After insertion, contacts in a small plastic housing still stand out too far. This punch pushes their tails to a set depth, up to two at once, with 79 N from a twin-rod air cylinder. It works every few seconds for two shifts. Quantity: 36 a year.

It mounts on the front face of an arm, 16 mm wide. Measure from that face, the arm's middle and the height of the tails. The arm's face runs from 21.9 to 34.9 mm above the tails and has two M3 threads 28.4 mm up, 4 mm either side of the middle.

The tails are 0.3 mm thick, 0.6 mm wide and within 1.1 mm of the middle. With the arm forward, its face stops 25 mm from the housing's centre line, and the tails must end 7 mm from it. A track rib, 5.1 to 6.6 mm from that centre line, comes up to 2.1 mm below the tails.

The depth comes straight from the punch's length: 25 - 7 = 18 mm from its seat to its tip. I split that into a 6 mm plate and a 12 mm nose. The tip meets hard metal edges all day, so the piece is O1, milled soft, hardened, and ground on seat and tip, the two faces that set the depth. From sharp inside corners between nose and plate the piece could crack in hardening, so these are milled with a 0.5 mm radius.

The plate is 16 mm wide and 36 mm high, and hangs down from the arm to the tails. Bending is greatest at the arm's lower edge, 21.9 mm above the push: 79 x 21.9 = 1730 N mm on a modulus of 96 mm³, or 18 MPa. At the height of the tails it gives way by less than 0.01 mm.

The nose is 8 mm wide and 2.5 mm high, which covers both tails with room to spare. Its underside is 1.1 mm below them, so it clears the rib by 1 mm. Two plain 3.4 mm holes take the M3 screws.

The part in CadQuery (millimetres):

```python
"""Seater punch.

The sizes below are the station's: the arm's face is at y = -15, its middle at x = -144, the tails at z = 44.1.
The finished piece has its origin in the middle of the plate's underside, 3 mm in front of the arm's face
and 1.1 mm below the tails. The nose points to -y, and z is up.
"""

import cadquery as cq


def pair(spacing, middle=0):
    return (middle - spacing / 2, middle + spacing / 2)


def block(x0, x1, y0, y1, z0, z1):
    return cq.Workplane("XY", origin=(x0, y0, z0)).box(x1 - x0, y1 - y0, z1 - z0, centered=False)


CLEARANCE = {3: 3.4, 4: 4.5, 5: 5.5, 6: 6.6, 8: 9}
QUENCH_R = 0.5  # the cutter leaves it in the inside corners, against cracks in hardening
NEST_PITCH = 72
WORK = (8, 10, 4.8)
SEATER_X = -2 * NEST_PITCH
SEATER_BEAM = pair(16, SEATER_X)
SEATER_PUNCH = (*SEATER_BEAM, -21, -15, 43, 79)
SEATER_NOSE = (*pair(WORK[0], SEATER_X), -33, -21, 43, 45.5)

x0, x1, y0, y1, z0, z1 = SEATER_PUNCH
nose_x0, nose_x1, _, neck_y, nose_z0, nose_z1 = SEATER_NOSE

punch = block(*SEATER_PUNCH).union(block(*SEATER_NOSE))

neck = cq.selectors.BoxSelector(
    (nose_x0 - 0.1, neck_y - 0.1, nose_z0 + 0.1),
    (nose_x1 + 0.1, neck_y + 0.1, nose_z1 + 0.1),
)
punch = punch.edges(neck).fillet(QUENCH_R)

screws = (
    cq.Workplane("XZ", origin=(SEATER_X, y0, 72.5))
    .rarray(8, 1, 2, 1)
    .circle(CLEARANCE[3] / 2)
    .extrude(-(y1 - y0))
)
punch = punch.cut(screws)

result = punch.translate((-(x0 + x1) / 2, -(y0 + y1) / 2, -z0))
```
